Between a robot's elbow and its wrist, this piece carries the elbow's reducer and motor, the wrist's three drive shafts and a filament spool, under peaks of 1,100 Nm about the elbow axis. With that axis and the upright plane through the shafts as datum, the reducer's face lies 70 to one side (spigot 160, 16 M8 on 182) and the motor's seat 25 to the same side, facing the other way (spigot 95, four M8 on 115); the shafts, 25 mm outside, run 150 above the axis, from a drive unit's joint face 120 ahead (five M6, two 6 mm dowels) to the wrist's joint face 400 ahead (spigot 118, 16 M5 on 127). The spool's axle stands on four M6 on a 40 circle, 182 ahead, 183 up and 86 to the other side, every gram loads the shoulder, and 2,500 are needed a year with at most €30,000 of tooling. The piece also takes the elbow's 20 mm stop pin beside the reducer (126 ahead, 46 up), an electronics tray on top (two M6, 285 and 365 ahead, 226 up), a conduit bracket below (two M6 28 apart, 356 ahead, 76 up), an M8 mastering gauge 111 under the axis, an M5 earth stud and two M4 cable clips.

The two axes cross at right angles, 150 apart, so I join a short drum for the elbow gear to a tube for the shafts in one casting. A356 keeps it near 10 kg. Sand casting fits the tooling limit. The mould parts through the shaft axis, and the tube's core is held at both ends.

At the wrist the tube is 140 across, enough for the 127 screw circle. Toward the elbow it deepens, and a web 47 thick ties it to the drum, which is 206 across. Two hollows in each flank, with a rib between them, take out metal where the tube would otherwise be thick. I estimate 134 cm³ of section modulus there, so 1,100 Nm gives 8 MPa.

The web is the weak spot. Beside the milled rear face about 77 by 47 mm of it is left, 46 cm³, so the same 1,100 Nm gives 24 MPa, and the face's milled inner corner, of 11 mm radius, raises that about 1.7 times, to 41. Sand-cast A356-T6 yields at 165 MPa but bears only about 60 in fatigue. That is why the corner of the web's lower edge stands out at (175, 35). At (150, 52) it would save some 0.25 kg but leave only 49 by 47 mm, 19 cm³ and 58 MPa, or about 87 at the milled corner (1.5 times), and the web could crack under daily peaks.

The spool's axle gets its own cast pad. All joint faces carry 3 mm of stock, the motor's seat 2, and are milled from five sides; one dowel pair fixes the drive unit at the rear.

The model, in CadQuery:

```python
"""Arm housing."""

import math
import cadquery as cq

FOREARM_UP = 150
STOCK = 3  # machining stock on castings
DRAFT = 1.5
LEAD_IN = 0.5
DOWEL_GRIP = 0.02  # by which the hole of a pressed dowel is reamed under size
GLAND = 1.5
PITCH = {3: 0.5, 4: 0.7, 5: 0.8, 6: 1, 8: 1.25, 10: 1.5, 12: 1.75, 16: 2, 20: 2.5}
FINE_PITCH = {10: 1, 16: 1.5, 25: 1.5}
X, Y, Z = cq.Vector(1, 0, 0), cq.Vector(0, 1, 0), cq.Vector(0, 0, 1)
MIDDLE = ((0, 0),)
GAUGE_M = 8
GAUGE_LONG = 56
GAUGE_3_R = 111
GAUGE_PAD = -100  # the gauge's pin finds a notch here, on the arm before the elbow
STOP_D = 20
STOP_IN = 34
ELBOW_MOTOR = dict(side=108, spigot=95, pcd=115, m=8)
GEAR_3 = dict(spigot=160, sink=20, pcd=182, count=16, m=8)
GEAR_4 = dict(pcd=127, count=16, m=5)
ELBOW_R, ELBOW_FACE, ELBOW_RIM, MOTOR_3_OUT = 103, -70, -14, -25
ARM_BACK, ARM_FRONT, ARM_R = 120, 400, 70
ARM_ROWS = [(ARM_BACK - STOCK, 98, 286, -83, 83, 4.4), (150, 82, 272, -81, 81, 3.8), (200, 68, 238, -79, 79, 3.2), (240, 69, 223, -76, 76, 2.8), (272, 79, 219, -71, 71, 2.4),
            (298, 85, 216, -65, 65, 2.1), (322, 80, 220, -70, 70, 2), (360, 80, 220, -70, 70, 2), (ARM_FRONT + STOCK, 80, 220, -70, 70, 2)]
ARM_HOLLOWS = (((222, 151, 163, 76), (232, 143, 173, 65), (255, 138, 182, 54), (285, 137, 188, 48), (305, 140, 186, 50), (316, 147, 179, 60), (320, 157, 169, 73)),
               ((214, 100, 112, 76), (228, 92, 120, 63), (255, 84, 126, 50), (285, 82, 129, 39), (305, 84, 127, 40), (316, 92, 120, 50), (320, 101, 111, 66)))
HOLLOW_MOUTH = 84
ARM_ROOM_ROWS = [(139, 102, 260, -67, 67, 3.8), (165, 92, 246, -66, 66, 3.5), (200, 83, 223, -62, 62, 3), (240, 83, 209, -45, 45, 3.2, 0, 0.15), (272, 92, 205, -36, 36, 3, 0, 0.25),
                 (305, 98, 203, -36, 36, 2.4, 0, 0.2), (345, 94, 206, -55, 55, 2), (370, 94, 206, -56, 56, 2), (ARM_FRONT + 20, 94, 206, -56, 56, 2)]
ARM_SEAT = 118
ARM_BUFFER = (126, 46)
BRACKET_AT = (356, 0, 76)
BRACKET_SCREWS = ((-14, -14), (14, -14))
TRAY_PADS, TRAY_UP = (285, 365), 226
CASE_SCREWS = ((-50, -29), (50, -29), (-72, 4), (72, 4), (0, 117))  # from the shafts' axis; the last passes through the whole drive unit
CASE_DOWELS = ((-60, -12), (60, -12))
SPOOL_AT = (182, 86, 183)
AXLE_PCD = 40


def circle_of(pcd, count, start=0.5):
    """Points on a pitch circle; start is in pitches."""
    return [(pcd / 2 * math.cos(a), pcd / 2 * math.sin(a)) for a in (math.tau * (k + start) / count for k in range(count))]


def face(origin, way):
    """A face that looks along way. On upright faces the second coordinate points up."""
    return cq.Plane(origin, X if abs(way.z) > 0.5 else Z.cross(way), way)


def behind(plane, depth):
    """The other face of a wall."""
    return cq.Plane(plane.origin - plane.zDir * depth, plane.xDir, -plane.zDir)


def rod(plane, d, z0, z1, at=MIDDLE):
    return cq.Workplane(plane).workplane(offset=z0).pushPoints(at).circle(d / 2).extrude(z1 - z0)


def rounded(w, h, r, at=MIDDLE):
    return cq.Sketch().push(at).rect(w, h).reset().vertices().fillet(r).reset()


def polygon(points, r):
    return cq.Sketch().polygon([*points, points[0]]).vertices().fillet(r).reset()


def boss(plane, w, h, r, up, down=0):
    """A cast pad that tapers away from the parting plane."""
    shrunk = [(z, 2 * abs(z) * math.tan(math.radians(DRAFT))) for z in sorted({-down, 0, up})]
    outlines = [rounded(w - s, h - s, r).moved(cq.Location((0, 0, z))) for z, s in shrunk]
    return cq.Workplane(plane).placeSketch(*outlines).loft(ruled=True)


def spin(plane, profile):
    """Revolves (radius, z) points about the plane's z; a third number rounds that corner."""
    points = [p[:2] for p in profile]
    half = cq.Sketch().polygon([*points, points[0]])
    for p in profile:
        if len(p) > 2:
            half = half.reset().vertices(cq.selectors.NearestToPointSelector((p[0], p[1], 0))).fillet(p[2])
    upright = cq.Plane(plane.origin, plane.xDir, -plane.yDir)
    return cq.Workplane(upright).placeSketch(half.reset()).revolve(360, (0, 0, 0), (0, 1, 0))


def pocket(plane, size, depth, at=MIDDLE, over=0):
    """size: a diameter, or width, height and corner radius."""
    if isinstance(size, tuple):
        return cq.Workplane(plane).workplane(offset=-depth).placeSketch(rounded(*size, at=at)).extrude(depth + over)
    return rod(plane, size, -depth, over, at)


def faced(plane, size, at=MIDDLE, over=STOCK + 1):
    return pocket(plane, size, 0, at, over)


def seat(plane, d, depth, at=(0, 0)):
    """An H7 bore with a lead-in."""
    centre = cq.Plane(plane.toWorldCoords(at), plane.xDir, plane.zDir)
    return spin(centre, [(0, -depth), (d / 2, -depth), (d / 2, -LEAD_IN), (d / 2 + LEAD_IN, 0), (0, 0)])


def spotted(plane, d, over):
    """A counterbore or spot face whose floor is the plane."""
    return rod(plane, d, 0, over)


def reamed(plane, d, depth, at=MIDDLE):
    return rod(plane, d, -depth, 0, at)


def tapped(plane, m, depth, at=MIDDLE, fine=False):
    return rod(plane, m, -depth, 0, at).union(rod(plane, tap_drill(m, fine), -depth - 2 * PITCH[m], -depth, at))


def pitch_of(m, fine=False):
    return (FINE_PITCH if fine else PITCH)[m]


def tap_drill(m, fine=False):
    return round(m - pitch_of(m, fine) + 0.01, 1)


def section(x, y0, y1, z0, z1, n, mid, taper):
    """The outline across x. n: 2 an ellipse, 6 nearly square. Both halves lean in from the parting at mid, and grow by the share taper toward y1."""
    y, half, edges = (y0 + y1) / 2, (y1 - y0) / 2, []
    for high in (z1 - mid, z0 - mid):
        lean = math.tan(math.radians(max(DRAFT, n / 2))) * abs(high)
        turns = [k * math.pi / 400 for k in range(401)]
        rise = [abs(math.sin(t)) ** (2 / n) if 0 < k < 400 else 0 for k, t in enumerate(turns)]
        fine = [cq.Vector(x, y + (half - lean * r) * math.copysign(abs(math.cos(t)) ** (2 / n), math.cos(t)), mid + high * r) for t, r in zip(turns, rise)]
        fine = [cq.Vector(x, p.y, mid + (p.z - mid) * (1 + taper * (p.y - y) / half)) for p in fine]
        run = [0]
        for a, b in zip(fine, fine[1:]):
            run.append(run[-1] + (b - a).Length)
        points = [fine[0]]
        for k in range(1, 12):
            s = run[-1] * k / 12
            i = sum(r <= s for r in run) - 1
            points.append(fine[i] + (fine[i + 1] - fine[i]) * ((s - run[i]) / (run[i + 1] - run[i])))
        points.append(fine[-1])
        ways = [cq.Vector(0, -lean, way * high).normalized() * (run[-1] / 12) for way in (1, -1)]
        edges.append(cq.Edge.makeSpline(points, tangents=ways, parameters=list(range(13)), scale=False))
    return cq.Wire.assembleEdges(edges)


def even(rows, count=20):
    """Rows at even steps, on curves that pass through the given ones without overshoot."""
    steps = [math.hypot(b[0] - a[0], max(abs(v - u) for u, v in zip(a[1:5], b[1:5]))) for a, b in zip(rows, rows[1:])]
    rates = [[(v - u) / h for u, v in zip(a, b)] for a, b, h in zip(rows, rows[1:], steps)]
    slopes = [rates[0], *([2 * p * q / (p + q) if p * q > 0 else 0 for p, q in zip(a, b)] for a, b in zip(rates, rates[1:])), rates[-1]]
    out = []
    for i in range(count):
        s, k = i * sum(steps) / (count - 1), 0
        while k < len(steps) - 1 and s > steps[k]:
            s, k = s - steps[k], k + 1
        t, h = s / steps[k], steps[k]
        out.append([(1 + 2 * t) * (1 - t) ** 2 * a + t * (1 - t) ** 2 * h * p + t * t * (3 - 2 * t) * b + t * t * (t - 1) * h * q
                    for a, b, p, q in zip(rows[k], rows[k + 1], slopes[k], slopes[k + 1])])
    return out


def sculpt(plane, rows, count=20):
    """A smooth body along the plane's x through rows (x, y0, y1, z0, z1, n, parting, taper)."""
    body = cq.Solid.makeLoft([section(*r) for r in even([(*r, 0, 0)[:8] for r in rows], count)])
    return cq.Workplane(obj=body.moved(cq.Location(plane)))


def motor_seat(plane, motor):
    return [seat(plane, motor["spigot"], 3 + GLAND),
            tapped(plane, motor["m"], 2 * motor["m"], circle_of(motor["pcd"], 4))]


def case_seat(plane, gear, d):
    return [faced(plane, d),
            seat(plane, gear["spigot"], gear["sink"] + GLAND),
            tapped(plane, gear["m"], 2 * gear["m"] + 3, circle_of(gear["pcd"], gear["count"]))]


def gauge_ear(plane, over, wall):
    """The seat in an ear beside a reducer, tapped through from the reducer's side."""
    return [spotted(plane, 22, over), tapped(behind(plane, wall), GAUGE_M, wall + 3)]


def earth_seat(plane, m, over=4):
    """A bare spot face for an earth stud."""
    return [spotted(plane, 3 * m, over), tapped(plane, m, 1.5 * m + 2)]


A3_CASE = face((0, ELBOW_FACE, 0), -Y)
A3_MOTOR = cq.Plane((0, MOTOR_3_OUT, 0), X, Y)
ARM_REAR = face((ARM_BACK, 0, FOREARM_UP), -X)
ARM_NOSE = face((ARM_FRONT, 0, FOREARM_UP), X)
SPOOL_PAD = face(SPOOL_AT, Y)
TRAY_FACE = face((0, 0, TRAY_UP), Z)
TRAY_SCREWS = [(x, 0) for x in TRAY_PADS]
BRACKET_PAD = face(BRACKET_AT, -Z)
ARM_CLIP = cq.Plane((342, 2 - ARM_R, FOREARM_UP), -X, -Y)
HOSE_CLIP = cq.Plane((376, 2 - ARM_R, FOREARM_UP), (-math.cos(math.radians(20)), 0, math.sin(math.radians(20))), -Y)
GAUGE_3 = face((0, GAUGE_PAD + GAUGE_LONG, -GAUGE_3_R), Y)
ARM_EARTH = face((222, 0, 69), -Z)


def arm_cuts():
    return [
        # A3 reducer, buffer lug and stop pin
        *case_seat(A3_CASE, GEAR_3, 2 * ELBOW_R + 4),
        faced(A3_CASE, 72, [ARM_BUFFER]), seat(A3_CASE, STOP_D - DOWEL_GRIP, STOP_IN, ARM_BUFFER),
        # A3 motor
        faced(A3_MOTOR, (ELBOW_MOTOR["side"] + 3, ELBOW_MOTOR["side"] + 3, 11)), *motor_seat(A3_MOTOR, ELBOW_MOTOR),
        # spool pad and axle screws
        faced(SPOOL_PAD, 74), tapped(SPOOL_PAD, 6, 12, circle_of(AXLE_PCD, 4)),
        # wrist
        faced(ARM_NOSE, 2 * ARM_R + 10), seat(ARM_NOSE, ARM_SEAT, 6),
        tapped(ARM_NOSE, GEAR_4["m"], 14, circle_of(GEAR_4["pcd"], GEAR_4["count"])),
        # tray pads
        faced(TRAY_FACE, 44, TRAY_SCREWS, over=5), tapped(TRAY_FACE, 6, 12, TRAY_SCREWS),
        # bracket pad
        faced(BRACKET_PAD, (66, 72, 11), over=5), tapped(BRACKET_PAD, 6, 12, BRACKET_SCREWS),
        # rear face
        *[pocket(face((ARM_BACK - 12, side * 85, 196), Y * side), (24, 216, 11), 86) for side in (1, -1)],
        # gauge cartridge and earth stud
        *gauge_ear(GAUGE_3, 32, 29), *earth_seat(ARM_EARTH, 5),
        # clip seats
        faced(ARM_CLIP, (72, 44, 11), [(-13, 0)]), *[tapped(plane, 4, 9) for plane in (ARM_CLIP, HOSE_CLIP)],
        # grease plugs; they take the fixture's screws too
        tapped(cq.Plane((0, MOTOR_3_OUT + 2, 0), X, Y), 10, 24, circle_of(132, 4, 0), fine=True),
        # belt case screws and dowels
        tapped(ARM_REAR, 6, 14, CASE_SCREWS), reamed(ARM_REAR, 6 - DOWEL_GRIP, 10, CASE_DOWELS)]


def arm_skin():
    elbow_face = ELBOW_FACE - STOCK
    skin = sculpt(cq.Plane.named("XZ"), ARM_ROWS, count=26)
    for rows in ARM_HOLLOWS:
        for side in (1, -1):
            mouth = cq.Plane.named("XZ", (0, -side * HOLLOW_MOUTH, 0))
            skin = skin.cut(sculpt(mouth, [(x, z0, z1, floor - HOLLOW_MOUTH, HOLLOW_MOUTH - floor, 2.6) for x, z0, z1, floor in rows], 12))
    skin = skin.union(spin(face((0, 0, 0), Y), [(0, elbow_face), (ELBOW_R - 2, elbow_face), (ELBOW_R, ELBOW_RIM, 7), (86, ELBOW_RIM, 4), (78, MOTOR_3_OUT + 2), (0, MOTOR_3_OUT + 2)]))
    web = [(62, 66), (30, 96), (135, 104), (215, 100), (175, 35), (97, -24), (84, 30)]  # the corner at (175, 35) leaves it 77 wide beside the rear face
    outlines = [polygon([(x - s * (x > 90), z + s * (z < 60)) for x, z in web], 5).moved(cq.Location((0, 0, -y)))
                for y, s in ((ELBOW_RIM - 6, 0), (ELBOW_FACE + 3, 3))]
    skin = skin.union(cq.Workplane("XZ").placeSketch(*outlines).loft())
    skin = skin.union(boss(face((ARM_BUFFER[0] - 4, ELBOW_RIM - 10, ARM_BUFFER[1]), -Y), 56, 50, 20, ELBOW_RIM - 10 - elbow_face))
    skin = skin.union(spin(GAUGE_3, [(0, -29), (9, -29), (10.5, 21), (0, 21)]))
    skin = skin.union(boss(face((0, ELBOW_RIM - 10, -ELBOW_R), -Y), 19, 16, 3, ELBOW_RIM - 10 - ELBOW_FACE))
    skin = skin.union(spin(SPOOL_PAD, [(0, -22), (36, -22), (31, STOCK), (0, STOCK)]))
    for x in TRAY_PADS:
        skin = skin.union(boss(face((x, 0, TRAY_UP - 6), Y), 26, 18, 3, 13, 13))
    return skin.union(boss(face((BRACKET_AT[0], 0, BRACKET_AT[2] + 6), Y), 48, 18, 3, 24, 24))


def arm_rooms():
    return (
        sculpt(cq.Plane.named("XZ"), ARM_ROOM_ROWS)
        .union(rod(ARM_REAR, 60, -30, 20))
        .union(spin(face((0, 0, 0), Y), [(0, ELBOW_FACE - 20), (76, ELBOW_FACE - 20), (76, MOTOR_3_OUT - 22, 3), (28, MOTOR_3_OUT - 22), (28, 0), (0, 0)]))
    )


arm = arm_skin().cut(arm_rooms())
for tool in arm_cuts():
    arm = arm.cut(tool)

result = arm
```
